- Rear wall of the tank cage in a spraying drone; 10 a year.
- Datum: x from the centreline (left positive), z from the ground, depth from the wall's rear face.
- Floor top at z 683: M5 holes at x ±50, ±165, 13 mm ahead. The floor's 3 mm sides turn up against the side sheets to z 704 and end 10 mm ahead. Deck underside at z 1,012: M5 nuts at x ±161, ±183, 13 mm behind, reached from below.
- Side sheets, inner faces at x ±202: M5 holes at z 730, 858, 985, 13 mm ahead.
- Passing through (x, z): 30 mm return fitting (66, 780) and 60 mm overflow fitting (115, 935), each with a flange 10 mm larger on the tank, 6 mm ahead; 33 mm vent hose on the centreline, underside at z 985.
- Carried behind: pump inverter, M5 feet ±38 by ±52 about (−70, 800); M5 hose clips at (28, 735), (145, 735).
- The crew reads the translucent tank at z 755, 836, 917 and 979.
- Loads: 400 N sideways from deck to floor, 450 N aft from the tank, through two foam pads glued to the wall's front, 40 mm wide and 144 mm high, at (±134, 820). Wet, chemicals; must conduct to earth.

The wall joins four neighbours and carries several fittings, so one laser-cut, bent sheet does the work of a frame with brackets. I use 2 mm 5052-H32, powder coated with the earth faces left bare.

- The side flanges and the foot fold forward, inside the cage, and take clinch nuts because nobody can hold a nut there. The two top tabs fold backward, so their screws can be driven from below with the tank in place.
- The return and overflow holes are 50 and 76 mm, which leaves 10 and 8 mm round the fittings and clears their flanges if the tank shifts aft.
- A notch 44 mm wide and 30 mm deep in the top edge clears the vent hose.
- A 14 mm slot from z 730 to 990 shows the liquid; nicks in its edge mark the four levels, so no label can wash off.
- The inverter and hose clips also screw into clinch nuts. Every opening serves a fitting, a hose, a screw or the level reading; one that nothing passes through would only weaken the wall against the side load.

The model, in CadQuery:

```python
"""Rear bulkhead."""

import cadquery as cq

SIDES = (1, -1)


def pm(*values):
    return [s * v for v in values for s in SIDES]


CLEAR = {5: 5.5}
CLINCH = {5: 6.4}  # shank
HOOP_Z = 655
SADDLE = (30, 76, 25)
SHEET_T, DECK_T = 2, 3
CAGE_X = 202
FLOOR_Z = HOOP_Z + SADDLE[2]
BULKHEAD_Z, BULKHEAD_SCREWS, BULKHEAD_SCREW_IN = (706, 1008), (730, 858, 985), 13
BULKHEAD_TAB, BULKHEAD_TIES, BULKHEAD_FOOT, BULKHEAD_FEET = (150, 194), pm(161, 183), 180, pm(50, 165)  # they take side loads from the deck to the floor
RETURN_AT = (66, 780)
VENT_CLIP = (28, 735)
OVERFLOW_AT = (115, 935)
OVERFLOW_CLIP = (145, 735)
SIGHT_X = 174
SIGHT_Z = (730, 990)
SIGHT_MARKS = (755, 836, 917, 979)
PUMP_INVERTER = (-70, 800)


def symmetric(half):
    return half + [(-x, y) for x, y in half[::-1]]


def flange(x, y, heading, width, angle, length, points, d):
    """Its bend starts at (x, y) and leaves toward heading (0 is +y); a positive angle folds up. Its holes lie across it and out from the bend's end."""
    t = SHEET_T
    body = (
        cq.Workplane("YZ")
        .moveTo(0, 0)
        .radiusArc((2 * t, 2 * t), -2 * t)
        .lineTo(2 * t, 2 * t + length)
        .lineTo(t, 2 * t + length)
        .lineTo(t, 2 * t)
        .radiusArc((0, t), t)
        .close()
        .extrude(width / 2, both=True)
        .edges("|Y")
        .fillet(4)
    )
    screws = (
        cq.Workplane("XZ")
        .pushPoints([(u, 2 * t + v) for u, v in points])
        .circle(d / 2)
        .extrude(-3 * t)
    )
    body = body.cut(screws)
    if angle < 0:
        body = body.mirror("XY", (0, 0, t / 2))
    return body.rotate((0, 0, 0), (0, 0, 1), heading).translate((x, y, 0))


FLOOR_TOP = FLOOR_Z + DECK_T
BULKHEAD_X, BULKHEAD_MID, TAB_X = CAGE_X - 2 * SHEET_T, sum(BULKHEAD_Z) / 2, sum(BULKHEAD_TAB) / 2
BULKHEAD_EDGE = [
    (BULKHEAD_FOOT, FLOOR_TOP + 2 * SHEET_T),
    (BULKHEAD_FOOT, BULKHEAD_Z[0] - 16),
    (BULKHEAD_X - 4, BULKHEAD_Z[0]),
    (BULKHEAD_X, BULKHEAD_Z[0]),
    (BULKHEAD_X, BULKHEAD_Z[1]),
]

# seen from the tank, x across and y up
top = BULKHEAD_Z[1]
piece = (
    cq.Workplane("XY")
    .polyline(symmetric([*BULKHEAD_EDGE, (22, top), (22, top - 30)]))
    .close()
    .extrude(SHEET_T)
)
piece = piece.edges("|Z").edges(cq.selectors.BoxSelector((-23, top - 1, -1), (23, top + 1, 3))).fillet(4)
piece = piece.edges("|Z").edges(cq.selectors.BoxSelector((-23, top - 31, -1), (23, top - 29, 3))).fillet(10)

# the liquid shows through the tank's wall in the sight slot
SIGHT_SLOT = [
    (SIGHT_X + 7, SIGHT_Z[0]),
    (SIGHT_X + 7, SIGHT_Z[1]),
    (SIGHT_X - 7, SIGHT_Z[1]),
    *[(SIGHT_X - u, z + v) for z in SIGHT_MARKS[::-1] for u, v in ((7, 3), (14, 0), (7, -3))],
    (SIGHT_X - 7, SIGHT_Z[0]),
]
sight = (
    cq.Workplane("XY")
    .polyline(SIGHT_SLOT)
    .close()
    .extrude(SHEET_T)
    .edges("|Z and (<Y or >Y)")
    .fillet(5)
)
inverter_screws = [(PUMP_INVERTER[0] + u, PUMP_INVERTER[1] + v) for u in pm(38) for v in pm(52)]
openings = (
    cq.Workplane("XY")
    .pushPoints([OVERFLOW_AT]).circle(76 / 2)
    .pushPoints([RETURN_AT]).circle(50 / 2)
    .pushPoints([VENT_CLIP, OVERFLOW_CLIP, *inverter_screws]).circle(CLINCH[5] / 2)
    .extrude(SHEET_T)
)
piece = piece.cut(sight).cut(openings)

# the tabs under the deck turn away from the tank, so that their screws are reached from below
for s in SIDES:
    ties = [(x - s * TAB_X, BULKHEAD_SCREW_IN - SHEET_T) for x in BULKHEAD_TIES if x * s > 0]
    piece = piece.union(flange(s * TAB_X, BULKHEAD_Z[1], 0, BULKHEAD_TAB[1] - BULKHEAD_TAB[0], -90, 20, ties, CLEAR[5]))

feet = [(x, BULKHEAD_SCREW_IN - 2 * SHEET_T) for x in BULKHEAD_FEET]
piece = piece.union(flange(0, BULKHEAD_EDGE[0][1], 180, 2 * BULKHEAD_FOOT, 90, 18, feet, CLINCH[5]))

for s in SIDES:
    screws = [(s * (BULKHEAD_MID - z), BULKHEAD_SCREW_IN - 2 * SHEET_T) for z in BULKHEAD_SCREWS]
    piece = piece.union(flange(s * BULKHEAD_X, BULKHEAD_MID, -90 * s, BULKHEAD_Z[1] - BULKHEAD_Z[0], 90, 20, screws, CLINCH[5]))

result = piece
```
